A hand squeezes this lever to open the valve of a spray gun, with no more than 80 N in the middle of the grip. Measured from its 4 mm pivot pin, a 4 mm push pin lies 9 mm below with its end 5.5 mm behind, and must be pushed back 2 mm against 445 N; the housing leaves a slot 12.6 mm wide, whose ends 23.5 to 26 mm below the pivot stop the lever 5 mm ahead and 10.2 mm behind, the underside of the gun's barrel runs 5.2 mm above the pivot, the handle's front face starts 30 mm behind and 26 mm below and slopes down and back at 30 degrees from vertical, and a safety latch, when out, ends 52 mm behind and 113 mm below, where it must block the lever. Wet gloves, detergent and sun are normal, and 6,000 are needed yearly.

The force ratio comes first. As the lever turns, the push pin bears on its lower edge, up to 10.8 mm from the pivot. With the hand's middle about 95 mm away, 445 x 10.8 / 95 = 51 N, so friction has room below 80 N. A swing of 10 degrees moves the pin 2 mm.

The blade drops straight past the pin, then slopes back roughly with the handle and ends about 130 mm below the pivot, long enough for the whole hand. Its rear edge passes 1 mm ahead of the latch's tip, so the latch blocks it almost at once.

I mould it in glass-filled nylon, PA6-GF30, which stands water and needs no coating. It is 12 mm wide, with a deep flute in each side that leaves a 3 mm web between rims. This keeps the walls even and the section stiff: just below the pin the stress is about 20 MPa. The mould parts at mid-width, with 0.8 degrees of draft each way.

CAD program (FreeCAD, mm):

```python
"""Trigger. x runs to the rear and y up; the pivot pin stands at PIVOT, not at the origin."""

from math import radians, sqrt, tan

import FreeCAD as App
import Part
from FreeCAD import Vector

PAD_X = 45.5
PIVOT = (40, -12)
TRIGGER_HALF = 6


def outline(corners, by, z):
    """A wire at height z from clockwise corners (x, y, radius), moved inward with radii to match."""
    arcs = []
    n = len(corners)
    for k, (x, y, r) in enumerate(corners):
        p = Vector(x, y, z)
        a = (p - Vector(*corners[k - 1][:2], z)).normalize()
        b = (Vector(*corners[(k + 1) % n][:2], z) - p).normalize()
        turn = a.cross(b).z
        p = p + (a + b).cross(Vector(0, 0, by)) * (1 / (1 + a.dot(b)))
        r += by if turn > 0 else -by

        # tangent points and middle of the corner's arc
        trim = r * abs(turn) / (1 + a.dot(b))
        start, end = p - a * trim, p + b * trim
        middle = p + (b - a).normalize() * (r / sqrt((1 + a.dot(b)) / 2) - r)
        arcs.append((start, middle, end))

    edges = []
    for k, (start, middle, end) in enumerate(arcs):
        edges.append(Part.Arc(start, middle, end).toShape())
        edges.append(Part.LineSegment(end, arcs[(k + 1) % n][0]).toShape())
    return Part.Wire(edges)


def mound(corners, rows):
    """A body on a clockwise outline, through rows of (z, inset)."""
    return Part.makeLoft([outline(corners, by, z) for z, by in rows], True, True)


def drafted(corners, half, draft=1.2):
    """A body that narrows both ways from its parting plane."""
    by = half * tan(radians(draft))
    return mound(corners, [(-half, by), (0, 0), (half, by)])


blade = [(35, -7.4, 5), (PAD_X, -7.4, 5), (PAD_X, -45, 8), (62, -55, 9), (97, -139, 4.5), (87, -143, 4.5), (53, -63, 6), (35, -52, 10)]
trigger = drafted(blade, TRIGGER_HALF, draft=0.8)

flute = [(37.7, -16.6, 1.5), (42.8, -16.6, 1.5), (42.8, -46.5, 10), (59.7, -56.8, 6), (93.5, -137.5, 1.5), (88.6, -139.5, 1.5), (55.2, -61.2, 8), (37.7, -50.4, 7)]
for side in (-1, 1):
    trigger = trigger.cut(mound(flute, [(side * 1.5, 0.15), (side * TRIGGER_HALF, 0)]))

trigger = trigger.cut(
    [Part.makeCylinder(4.2 / 2, TRIGGER_HALF, Vector(*PIVOT, 0), Vector(0, 0, side)) for side in (-1, 1)]
)

result = trigger
Part.show(result)
```
